Needed: the link between the elbow's turning flange and the wrist of a six-axis arm that drills concrete.

Datum: the elbow flange's face and its axis.

- Elbow flange: 128 across, bore 86 × 9.5 deep, eight M6 threads on a 110 circle, and a 6 mm diamond pin 8 high at radius 55, midway between two threads.
- Wrist face: 260 further on the same axis, bore 86 × 4 deep, with the same threads and a pin in line with the first.
- Cables run through the middle, one as a loose coil 63 across.
- Bending up to 1,000 N·m at the elbow end when the arm stops hard; twisting 304 N·m.
- Screws go in from the side of the arm.
- Keep it light; it is carried at full reach.
- 60 a year, in a dusty place under a cloth cover.

A round tube with a flange at each end suits both bending and twisting, and leaves its middle to the cables. The 74 mm bore clears the 63 mm coil. With an outside of 88 the wall is 7 mm, and 1,000 N·m gives 1,000,000 / 33,450 mm³ = 30 MPa, low enough for cast A356.

At 60 a year a sand casting round a straight core needs only a pattern and a plain core box, and saves boring a solid 128 mm bar. Both flanges are then turned, 13 mm thick and 260 apart over their faces.

Each face carries a spigot, 85.95 × 3, that centres in the 86 bore. A reamed 6 mm hole takes the diamond pin, which sets the angle only. Eight 6.6 holes pass M6 screws from between the flanges. The backs are faced from 98 mm outward, so the 10 mm screw heads sit flat and clear of the fillet at the tube.

The part in OpenSCAD (millimetres):

```openscad
/* Forearm. */

$fn = 192;

eps = 0.01;
PASS_6 = 6.6;  // clearance hole
DOWEL = 6;
STOCK = 3;  // on the castings
FOREARM_X = [280, 540];
FOREARM_FLANGE = [128, 13];
FOREARM_TUBE = [88, 74];
FOREARM_SCREWS = [110, 8, 22.5];  // pitch circle, count, start angle
FOREARM_DOWEL_R = 55;

length = FOREARM_X[1] - FOREARM_X[0];
flange = FOREARM_FLANGE[0];
thick = FOREARM_FLANGE[1];

spigot = 85.95;
spigot_height = 3;
lead = 0.5;
back_face = 98;  // inner diameter of the machined back of the flange
fillet = 6;      // between the tube and the cast back of the flange

// The cast back of the flange falls 2 from the tube to the rim.
back_slope = atan(2 / (flange / 2 + STOCK - FOREARM_TUBE[0] / 2));
fillet_x = FOREARM_TUBE[0] / 2 + fillet;
fillet_z = thick + 4 + fillet / tan((90 + back_slope) / 2);
fillet_end = 360 - acos((back_face / 2 - fillet_x) / fillet);
steps = 24;

// One end of the half section, (radius, z), from the bore to the tube's outside.
end = concat(
    [
        [FOREARM_TUBE[1] / 2, -spigot_height],
        [spigot / 2 - lead, -spigot_height],
        [spigot / 2, -spigot_height + lead],
        [spigot / 2, 0],
        [flange / 2, 0],
        [flange / 2, thick],
        [back_face / 2, thick]
    ],
    [for (k = [0 : steps])
        let (a = fillet_end + (180 - fillet_end) * k / steps)
        [fillet_x + fillet * cos(a), fillet_z + fillet * sin(a)]]
);

module tube() {
    rotate_extrude()
        polygon(concat(
            end,
            [for (i = [len(end) - 1 : -1 : 0]) [end[i][0], length - end[i][1]]]
        ));
}

module flange_holes() {
    for (k = [0 : FOREARM_SCREWS[1] - 1])
        rotate([0, 0, FOREARM_SCREWS[2] + 360 * k / FOREARM_SCREWS[1]])
            translate([FOREARM_SCREWS[0] / 2, 0, -eps])
                cylinder(d = PASS_6, h = thick + 2 * eps);
    translate([0, FOREARM_DOWEL_R, -eps])
        cylinder(d = DOWEL, h = thick + 2 * eps);
}

difference() {
    tube();
    for (z = [0, length - thick])
        translate([0, 0, z])
            flange_holes();
}
```
